The shell lies over the back of a weak hand, supports the thumb and carries a finger drive.

Datum: forearm axis at the wrist arc; x to the fingers, y to the palm, z to the little finger.

- Load cell, 18 mm wide, from x 48: its free end faces the hand at y −25.5, M3 at x 84 and 92, z ±4.5.
- Finger drive's frame: seat y −26.5, M3 at (x, z) 92.5, −21; 92.5, −30; 85.5, −25.5. Its knuckle cheek fills z −48 to −43, from x 70 at the seat to the pivot's boss, 15 mm across, at x 90, y −3.
- Drive's cover base: same seat, 2.9 mm screws at 83, −13.5 and 88, 17.
- Hand: about 80 mm wide. Thumb: 22 mm thick, from (30, 22, −29) along (0.83, 0.55, −0.08).
- Strap: 20 mm wide at x 32.5.

It carries 15 N; the fingers squeeze the thumb with 50 N. The other hand must free it. 150 a year.

This is a free-form shell with mounts on one side and a hand on the other, so I print it in sintered PA12. The wall is 2.5 mm.

The palm side is left open beyond y 14, and the knuckles lie free. With the strap peeled back and the fingers out of their drive's sling the hand comes free, but not straight toward the palm, where the thumb's trough stands in its way. The other hand first draws the thumb toward the fingers, out of the trough, and then lifts the hand out with the little finger leading. The strap runs round a 4 mm bar on each rim, between ears 21 mm apart.

Cell and cover base sit on a thickened rib across the back of the hand, and the frame on a saddle that continues it. A bed 0.3 mm wider than the cell on each side locates it. The screws go in from the hand's side, with 3 mm of nylon under their heads.

The thumb rests in a half trough, 11 mm in inner radius, 3 mm thick and 40 mm long. The 50 N squeeze would bend it away if it stood on the thin shell alone. A web 6.5 mm thick therefore leads from the trough back to the drive frame's seat. Beside the hand, the hand's room cuts into it and leaves 4 to 5 mm, in a neck 20 mm wide. The fingertips meet the thumb beyond the trough's end, so the squeeze acts about 66 mm off that neck in the web's plane and 11 mm to its side. Where the neck is 4 mm thick, that makes 12 and 10 MPa of bending, some 23 MPa with the direct pull; sintered PA12 breaks at about 45.

CAD program (build123d, mm):

```python
"""Hand shell."""

import functools
import math
from bisect import bisect
from itertools import accumulate
from types import SimpleNamespace
from build123d import *

HEADS = {"ISO4762": {2: (3.8, 2, 1.5), 2.5: (4.5, 2.5, 2), 3: (5.5, 3, 2.5), 4: (7, 4, 3)},
         "ISO7380": {3: (5.7, 1.65, 2), 4: (7.6, 2.2, 2.5)},
         "ISO10642": {2.5: (5.6, 1.55, 1.5), 3: (6.72, 1.86, 2), 4: (8.96, 2.48, 2.5)},
         "TAPPING": {2.2: (4.2, 1.8, 1.3), 2.9: (5.5, 2.4, 1.8)}}
PITCH = {2: 0.4, 2.5: 0.45, 3: 0.5, 4: 0.7, 6: 1}
CLEAR = {2: 2.4, 2.5: 2.9, 3: 3.4, 4: 4.5}
LEAD_IN = 0.3
PRINT_PLAY = 0.3
HAND_CELL = SimpleNamespace(size=(48, 18, 7), along=(4, 12, 36, 44), across=(-4.5, 4.5), window=15, wall=4.5, flat=False)
SCREW_SEAT = 6.2
ROD_Y = 36.5
ROD_END_T = 4  # where it lies on the load cell
HAND_CELL_X, POD_SEAT_Y, HAND_RIB = 48, -26.5, ((80, 97.5), 21.5)  # a rib across the shell's back carries the load cell and the pod, which is the drive's cover base
HAND_ROWS = ((19, -24, 30, -38, 34, 2.6), (45, -24, 32, -45, 40, 3), (72, -24, 26, -46, 42, 3.4), (98, -22, 20, -44, 42, 3.4))
HAND_WALL, HAND_FLOOR, PALM_Y = 2.5, 3, 14  # the palm's side is open, and a strap shuts it
HAND_BARS, HAND_BAR_Y, HAND_BAR_D, HAND_EAR_T = (-42.5, 36.5), 19, 4, 2.5
HAND_STRAP_X = 32.5
HAND_STRAP_W = 20
THUMB_AT, THUMB_WAY, THUMB_R, THUMB_WALL, THUMB_L = (30, 22, -29), (0.83, 0.55, -0.08), 14, 3, (22, 62)
THUMB_WEB_Z, SADDLE_X, SADDLE_Z = (-47.5, -41), 98, -17  # they lead the thumb's load back to the grip frame
POD_FEET, FRAME_FEET = [(83, -13.5), (88, 17)], [(92.5, -21), (92.5, -30), (85.5, -25.5)]  # a driver reaches them past the thumb's trough
FRAME_X = (70, 86, 96)
KNUCKLE_CHEEK_Z = (-48, -43)


def polar(r, angle):
    return r * math.cos(math.radians(angle)), r * math.sin(math.radians(angle))


def facing(point, way):
    """A place at the point, with its z along the way."""
    return Location(Plane(tuple(point), z_dir=tuple(way)))


def tangents(circles):
    """The straight runs of a line laid round circles (x, y, r) in turn: to the left round r > 0, to the right round r < 0, through a corner at r = 0."""
    runs = []
    for (x0, y0, r0), (x1, y1, r1) in zip(circles, circles[1:]):
        heading = math.atan2(y1 - y0, x1 - x0) - math.asin((r1 - r0) / math.hypot(x1 - x0, y1 - y0))
        right = Vector(math.sin(heading), -math.cos(heading))
        runs.append((Vector(x0, y0) + right * r0, Vector(x1, y1) + right * r1))
    return runs


def laid_round(circles, closed=False):
    """That line as edges."""
    runs = tangents([*circles, circles[0]] if closed else circles)
    edges = []
    for k, (a, b) in enumerate(runs):
        edges.append(Edge.make_line(a, b))
        if closed or k + 1 < len(runs):
            c = runs[(k + 1) % len(runs)][0]
            if (c - b).length > 1e-6:
                edges.append(Edge.make_tangent_arc(b, (b - a).normalized(), c))
    return edges


def contour(circles, inset=0):
    """The face inside a closed line laid counterclockwise round the circles."""
    return Face(Wire(laid_round([(x, y, r - inset) for x, y, r in circles], True)))


def sector(r0, r1, a0, a1):
    """Part of a ring, counterclockwise from a0 to a1."""
    arcs = [Edge.make_three_point_arc(*(polar(r, a) for a in (a0, (a0 + a1) / 2, a1))) for r in (r0, r1)]
    return Face(Wire([*arcs, *(Edge.make_line(polar(r0, a), polar(r1, a)) for a in (a0, a1))]))


def raised(face, z0, z1):
    """The face drawn out from z0 to z1."""
    return Solid.extrude(Pos(0, 0, z0) * face, (0, 0, z1 - z0))


def slab(x, y, z):
    return Solid.make_box(x[1] - x[0], y[1] - y[0], z[1] - z[0], Plane((x[0], y[0], z[0])))


def rod(d, z0, z1, at=(0, 0)):
    return Solid.make_cylinder(d / 2, z1 - z0, Plane((*at, z0)))


def broken(profile):
    """A turned profile of (diameter, z) corners; a third number breaks that corner."""
    points = []
    for before, (d, z, *edge), after in zip([profile[-1], *profile], profile, [*profile[1:], profile[0]]):
        for other in (before, after) if edge else ():
            step = edge[0] / math.hypot((other[0] - d) / 2, other[1] - z)
            points.append((d + (other[0] - d) * step, z + (other[1] - z) * step))
        points += [] if edge else [(d, z)]
    return points


def turned(profile):
    """The solid of revolution of that profile."""
    return Solid.revolve(Face(Wire.make_polygon([(d / 2, 0, z) for d, z in broken(profile)])), 360, Axis.Z)


def hole(at, way, d, depth, tap=0, sink=0, ream=False):
    """A drilled hole from the point along the way. tap: the length of its thread; sink: the screw that its countersink takes. Reamed holes have a lead-in."""
    mouth = HEADS["ISO10642"][sink][0] if sink else (d + 2 * LEAD_IN) * ream
    return SimpleNamespace(at=Vector(at), way=Vector(way).normalized(), d=d, depth=depth, tap=tap, sink=mouth, ream=ream)


def drilled(holes):
    """The room that those holes take; threads stand at their major diameter."""
    rooms = []
    for h in holes:
        core = h.d - PITCH[h.d] if 0 < h.tap < h.depth else h.d
        mouth = [(h.sink, 0), (h.d, (h.sink - h.d) / 2)] if h.sink else [(h.d, 0)]
        step = [(h.d, h.tap), (core, h.tap)] if core < h.d else []
        rooms.append(facing(h.at, h.way) * turned([(0, 0), *mouth, *step, (core, h.depth), (0, h.depth)]))
    return rooms


def section(x, y0, y1, z0, z1, n):
    """The outline across X at x: y0 to y1 wide, z0 to z1 high. n: 2 an ellipse, 3 full, 6 nearly square."""
    y, half, mid, edges = (y0 + y1) / 2, (y1 - y0) / 2, (z0 + z1) / 2, []
    for high in (z1 - mid, z0 - mid):
        turns = [k * math.pi / 400 for k in range(401)]
        rise = [abs(math.sin(t)) ** (2 / n) if 0 < k < 400 else 0 for k, t in enumerate(turns)]
        fine = [Vector(x, y + half * math.copysign(abs(math.cos(t)) ** (2 / n), math.cos(t)), mid + high * r) for t, r in zip(turns, rise)]
        run = [0, *accumulate((b - a).length for a, b in zip(fine, fine[1:]))]
        spots = [(bisect(run, s := run[-1] * k / 12) - 1, s) for k in range(1, 12)]
        points = [fine[0], *(fine[i] + (fine[i + 1] - fine[i]) * ((s - run[i]) / (run[i + 1] - run[i])) for i, s in spots), fine[-1]]
        ways = [Vector(0, 0, way * high).normalized() * (run[-1] / 12) for way in (1, -1)]
        edges.append(Edge.make_spline(points, ways, parameters=list(range(13)), scale=False))
    return Wire(edges)


def even(rows, count):
    """Rows at even steps, on curves that pass through the given ones and never overshoot them."""
    steps = [math.hypot(b[0] - a[0], max(abs(v - u) for u, v in zip(a[1:5], b[1:5]))) for a, b in zip(rows, rows[1:])]
    rates = [[(v - u) / h for u, v in zip(a, b)] for a, b, h in zip(rows, rows[1:], steps)]
    slopes = [rates[0], *([2 * p * q / (p + q) if p * q > 0 else 0 for p, q in zip(a, b)] for a, b in zip(rates, rates[1:])), rates[-1]]
    out = []
    for i in range(count):
        s, k = i * sum(steps) / (count - 1), 0
        while k < len(steps) - 1 and s > steps[k]:
            s, k = s - steps[k], k + 1
        t, h = s / steps[k], steps[k]
        out.append([(1 + 2 * t) * (1 - t) ** 2 * a + t * (1 - t) ** 2 * h * p + t * t * (3 - 2 * t) * b + t * t * (t - 1) * h * q for a, b, p, q in zip(rows[k], rows[k + 1], slopes[k], slopes[k + 1])])
    return out


@functools.cache
def body(rows, wall=0.0, count=14, past=0.0, at=Plane.XY, more=0):
    """A smooth solid along X through rows (x, y0, y1, z0, z1, n). With wall: the room inside, which runs past both ends; a row's last number is its share of more wall."""
    rows = even(rows, count)
    slope = lambda k, i: (rows[min(k + 1, count - 1)][i] - rows[max(k - 1, 0)][i]) / (rows[min(k + 1, count - 1)][0] - rows[max(k - 1, 0)][0])
    rows = [[r[0], *(r[i] + (wall + more * r[-1]) * math.hypot(1, slope(k, i)) * (1 if i % 2 else -1) for i in range(1, 5)), r[5]] for k, r in enumerate(rows)]
    rows[0][0] -= past
    rows[-1][0] += past
    return Solid.make_loft([at * section(*r) for r in rows])


def cell_points(cell, end, at=(0, 0)):
    """The screw holes in the first (0) or second (1) end of a load cell that lies at that place."""
    return [(at[0] + x, at[1] + y) for x in cell.along[2 * end:2 * end + 2] for y in cell.across]


CUFF = Location(Plane((0, 0, 0), (0, 1, 0), (1, 0, 0)))
CELL_SEAT_Y = -ROD_Y + ROD_END_T + HAND_CELL.size[2]
HAND_CELL_POINTS = [cell_points(HAND_CELL, end, (HAND_CELL_X, 0)) for end in (0, 1)]
HAND_SEATS = [(x, CELL_SEAT_Y, z) for x, z in HAND_CELL_POINTS[1]] + [(x, POD_SEAT_Y, z) for x, z in FRAME_FEET + POD_FEET]  # what the hand shell's screws draw on
HAND_EARS = [HAND_STRAP_X - HAND_STRAP_W / 2 - 0.5 - HAND_EAR_T, HAND_STRAP_X + HAND_STRAP_W / 2 + 0.5]


@functools.cache
def make_hand_shell():
    """A shell over the back of the hand, with a bar for the strap on each rim, and a half trough behind the thumb."""
    thumb = Location(Plane(THUMB_AT, (THUMB_WAY[1], -THUMB_WAY[0], 0), THUMB_WAY))  # its x points at the fingers
    on_thumb = lambda along, across: (*tuple((thumb * Pos(across, 0, along)).position)[:2], 0)
    x0, x1, bed = HAND_EARS[1], FRAME_X[0] - 2, HAND_CELL.size[1] / 2 + PRINT_PLAY
    back = [(x0 + 14, POD_SEAT_Y + 14, 14), (SADDLE_X, POD_SEAT_Y, 0), (SADDLE_X, -14, 0), (x1 + 8, -2, -12)]
    web = contour([*back, (79, 18, -16), on_thumb(THUMB_L[1] - 1, -0.5), on_thumb(THUMB_L[1] - 1, -7), on_thumb(THUMB_L[0] + 1, -7), (x0, 30, 0)])
    with BuildPart() as saddle:
        add([raised(web, *THUMB_WEB_Z), raised(contour([*back[:3], (x0, -10, 0)]), THUMB_WEB_Z[1], SADDLE_Z)])
        fillet([e for e in saddle.faces().sort_by(Axis.Z)[0].edges() if e.center().X < SADDLE_X - 1 and e.center().Y < 20 and (e.center().X < x0 + 8 or e.center().Y < -20)], 3)
    with BuildPart() as shell:
        add(body(HAND_ROWS, 0, 6))
        add(slab((0, 120), (PALM_Y, 60), (-60, 60)), mode=Mode.SUBTRACT)
        add(raised(contour([(120, 60, 0), (54, 60, 0), (62, 14, 8), (80, -8, -12), (99, -26, 0), (120, -26, 0)]), -12, 60), mode=Mode.SUBTRACT)  # palm and knuckles lie free
        add(raised(contour([(120, 20, 0), (62, 20, 0), (x1 + 8, -2, 12), (120, -14, 0)]), -60, -12), mode=Mode.SUBTRACT)  # so does the forefinger's knuckle
        add([saddle.part, thumb * raised(sector(THUMB_R - THUMB_WALL, THUMB_R, 90, 270), *THUMB_L)])
        add([facing((x, POD_SEAT_Y, z), (0, 1, 0)) * rod(9, 0, 7) for x, z in POD_FEET])
        add(slab(HAND_RIB[0], (POD_SEAT_Y, -18), (SADDLE_Z, HAND_RIB[1])))
        add(slab((HAND_CELL_X, 120), (-40, CELL_SEAT_Y), (-bed, bed)), mode=Mode.SUBTRACT)  # the load cell's bed
        for z, way in zip(HAND_BARS, (-1, 1)):
            ear = contour([(HAND_BAR_Y, z, 3), (PALM_Y - 1.5, z - 10 * way, 1), (0, z - 8 * way, 1), (6, z - way, 1)][::-way])
            add([CUFF * raised(ear, x, x + HAND_EAR_T) for x in HAND_EARS])
        add([body(HAND_ROWS, HAND_WALL, 6, 1), thumb * rod(2 * (THUMB_R - THUMB_WALL) + 0.2, THUMB_L[0] - 4, THUMB_L[1] + 1)], mode=Mode.SUBTRACT)
        add([CUFF * rod(HAND_BAR_D, HAND_EARS[0] + 1, HAND_EARS[1] + 1, (HAND_BAR_Y, z)) for z in HAND_BARS])
        add(slab((x1, 120), (-30, 0), (-60, KNUCKLE_CHEEK_Z[1] + PRINT_PLAY)), mode=Mode.SUBTRACT)
        add(drilled([hole((x, y + deep, z), (0, 1, 0), d, 10) for x, y, z in HAND_SEATS for d, deep in ((CLEAR[3], 0), (SCREW_SEAT, HAND_FLOOR))]), mode=Mode.SUBTRACT)
    return shell.solids().sort_by(SortBy.VOLUME)[-1]


result = make_hand_shell()
```
